Design the upper skin of the centre wing for an unmanned aircraft with a 6 m span. Heights are from the wing's chord plane, y is aft from the aircraft's datum.

The wing section is fixed. The centre wing is 1,800 mm wide. Its trailing edge is straight at y = 518. Its nose sweeps back from y = -316 in the middle to y = -76 at both ends. The top stands 56 mm above the chord plane in the middle and 48 mm at the ends.

The skin is bonded to foam webs 46 mm apart, to the ribs, and to the lower skin at nose and tail on the chord plane. All access is from below or at the ends. In a 3.8 g gust it sees about 1.2 kPa of suction, and it should not bulge by more than 0.1 mm between webs. The shop lays no laminate. 24 a year.

A swept, rounded nose curves two ways, so flat sheet can't simply be wrapped round it. I form the skin from polycarbonate sheet over one tool, which is cheap enough for 24 a year, and trim its edges.

One millimetre is enough because the webs are close. The free strip between two webs is 43 mm wide, and at 1.2 kPa it bulges by about 0.05 mm.

The skin is one piece over the full 1,800 mm, so there is no seam across the middle of the wing. It ends at the chord plane, less half a glue line. From there the section only narrows upward, so the part lifts straight off its tool.

It has no openings. Bolts and plugs enter from below or at the ends, which leaves the compression side of the wing unbroken.

The model, in FreeCAD:

```python
"""Centre upper skin."""

import math
import FreeCAD as App
import Part
from FreeCAD import Vector

BOND = 0.15  # glue line
RIM = BOND / 2  # half a glue line, off each of two rims that meet
WING_TE = 518
SKIN = 1
BREAK_X = 900
APEX_Y = -356
APEX_ROUND = 130
CENTRE_SWEEP = 0.308
UPPER, ROOT_UPPER = (0.19, 0.235), (0.13, 0.24)
FAR = 4000


def smooth(points):
    curve = Part.BSplineCurve()
    curve.interpolate(Points=points, Parameters=[float(i) for i in range(len(points))])
    return curve.toShape()


def depth(le, te, foil, y):
    """Height of the mould line over the chord plane at y."""
    chord = te - le - SKIN
    s = min(max((y - le - SKIN) / chord, 0), 1)
    return chord * math.sqrt(s) * (1 - s) * (foil[0] * (1 - s) + foil[1] * s) + 0.1 * s


def foil_points(x, le, te, foil, out):
    """One side from nose to tail at x, out outside the mould line."""
    def spot(u):
        y = le + SKIN + u * u * (te - le - SKIN)
        return Vector(x, y, depth(le, te, foil, y))

    points = [Vector(x, le + SKIN - out, 0)]
    for k in range(1, 20):
        way = spot(k / 20 + 1e-4) - spot(k / 20 - 1e-4)
        way.normalize()
        points.append(spot(k / 20) + Vector(0, -way.z, way.y) * out)
    return points + [spot(1) + Vector(0, 0, out)]


def mix(a, b, t):
    return tuple(p + (q - p) * t for p, q in zip(a, b))


def centre_le(x):
    return APEX_Y + CENTRE_SWEEP * math.hypot(x, APEX_ROUND)


def centre_row(x):
    t = (centre_le(BREAK_X) - centre_le(x)) / (centre_le(BREAK_X) - centre_le(0))
    return centre_le(x), WING_TE, mix(UPPER, ROOT_UPPER, t)


CENTRE_STATIONS = tuple(range(-BREAK_X, BREAK_X + 1, 75))


def make_centre_skin():
    """The upper skin, lofted through its sections."""
    wires = []
    for x in CENTRE_STATIONS:
        le, te, foil = centre_row(x)
        outer = foil_points(x, le, te, foil, SKIN)
        inner = foil_points(x, le, te, foil, 0)
        wires.append(Part.Wire([
            smooth(outer),
            Part.makeLine(outer[-1], inner[-1]),
            smooth(inner[::-1]),
            Part.makeLine(inner[0], outer[0]),
        ]))
    loft = Part.makeLoft(wires, True, False, False, 8)
    return loft.common(Part.makeBox(2 * FAR, 2 * FAR, 200 - RIM, Vector(-FAR, -FAR, RIM)))


result = make_centre_skin()
Part.show(result)
```
